- The table's two drawers each slide between two of these, which keep them straight.
- Datum: the runner's top face, on which the piece stands, and the side of the drawer opening.
- The apron's face lies 10 mm outside the opening's side. The drawer runs 0.8 mm inside it.
- The drawer is 59.2 mm high. Over its last 14 mm its sides are only joint tails, and the drawer's back, which begins 13 mm up, forms the outer face there.
- The next fixed piece above is 60 mm up; the posts in front and behind are 298 mm apart.
- Sideways load: a 25 N pull on one knob, 112 mm off centre, with 114 mm of the drawer still inside: about 25 N.
- 240 a year, so it should cost next to nothing.

This can be a plain strip, and at four to a table it should be. Pine is cut from planed stock and glued to the apron with the grain of both running the same way. Only the face towards the drawer is waxed, and only after gluing, since glue doesn't hold on wax.

Its width is the 10 mm between apron and opening, so its face continues the opening's side. Its length is 297 mm, 0.5 mm short at each post.

The height is the one real choice. A strip of 13 mm or less would pass under the drawer's back and stop guiding the last 14 mm. At 36 mm it overlaps the back by 23 mm, so the drawer is steered almost to its end, and it stays well clear of what lies above.

The model, in OpenSCAD:

```openscad
// Guide. Its upper face is at z = 0 and it stands on the runner at z = -36; x = 0 is the middle of its width, 5 mm outside the opening's side.

$fn = 96;

CASE_W = 420;
CASE_D = 390;
POST = 46;
OPENING_W = CASE_W - 2 * POST;
SPAN = CASE_D - 2 * POST;
APRON_T = 18;
GUIDE_H = 36;
END_PLAY = 0.5;
BRACKET_RAIL_T = 18;
APRON_X = CASE_W / 2 - BRACKET_RAIL_T - APRON_T / 2;
GUIDE_W = APRON_X - APRON_T / 2 - OPENING_W / 2;
width = GUIDE_W;
length = SPAN - 2 * END_PLAY;
height = GUIDE_H;

translate([-width / 2, -length / 2, -height])
    cube([width, length, height]);
```
